- The job is to hold apart the inner rings of two angular contact bearings in a robot's slow turning head.
- Bearings: 35 x 55 x 10 mm each; the inner rings are about 41.4 mm outside.
- They slide on a fixed spindle of 34.99 mm.
- Their outer rings sit against either side of a shoulder in the surrounding hub. It is nominally 6 mm long and has a 50 mm bore.
- A shaft nut and spring press the inner rings together with 2 kN.
- This force must not reach the balls, which should keep the bearings' own preload.
- The space is greased and sealed.
- Demand is 100 a year.

Preload depends on the difference between two lengths: this ring and the hub's shoulder. If the ring is shorter, the nut's force goes into the balls; if longer, the bearings run loose. So it is turned 0.1 mm over length, then faced and lapped to the measured length of its own hub's shoulder, within 0.002 mm, as the preload is only a few micrometres of squeeze. The 6 mm drawn is the nominal finished length.

The bore is 35.2 mm, which slides over the spindle without guiding anything. The outside is 41 mm, inside the bearing rings' edge and 4.5 mm clear of the shoulder's bore.

The ring's section is 347 mm², so 2 kN makes only 5.8 MPa and its length hardly changes. Stainless 303 tube turns cleanly and does not rust if damp gets past the seal. One end's edges are chamfered by 0.3 mm.

CAD program (CadQuery, mm):

```python
"""Pan spacer."""

import cadquery as cq

PAN_SEAL, PAN_BEARING, PAN_BEARING_Z = (40, 58, 7), (35, 55, 10), (343, 359)  # 71907

PAN_SPACER_L = PAN_BEARING_Z[1] - PAN_BEARING_Z[0] - PAN_BEARING[2]


def make_pan_spacer():
    """Matched to the hub's shoulder: the nut's force passes through it, and the balls keep their own preload."""
    return (
        cq.Workplane("XY")
        .circle((PAN_SEAL[0] + 1) / 2)
        .circle((PAN_BEARING[0] + 0.2) / 2)
        .extrude(PAN_SPACER_L)
        .faces(">Z")
        .edges()
        .chamfer(0.3)
    )


result = make_pan_spacer()
```
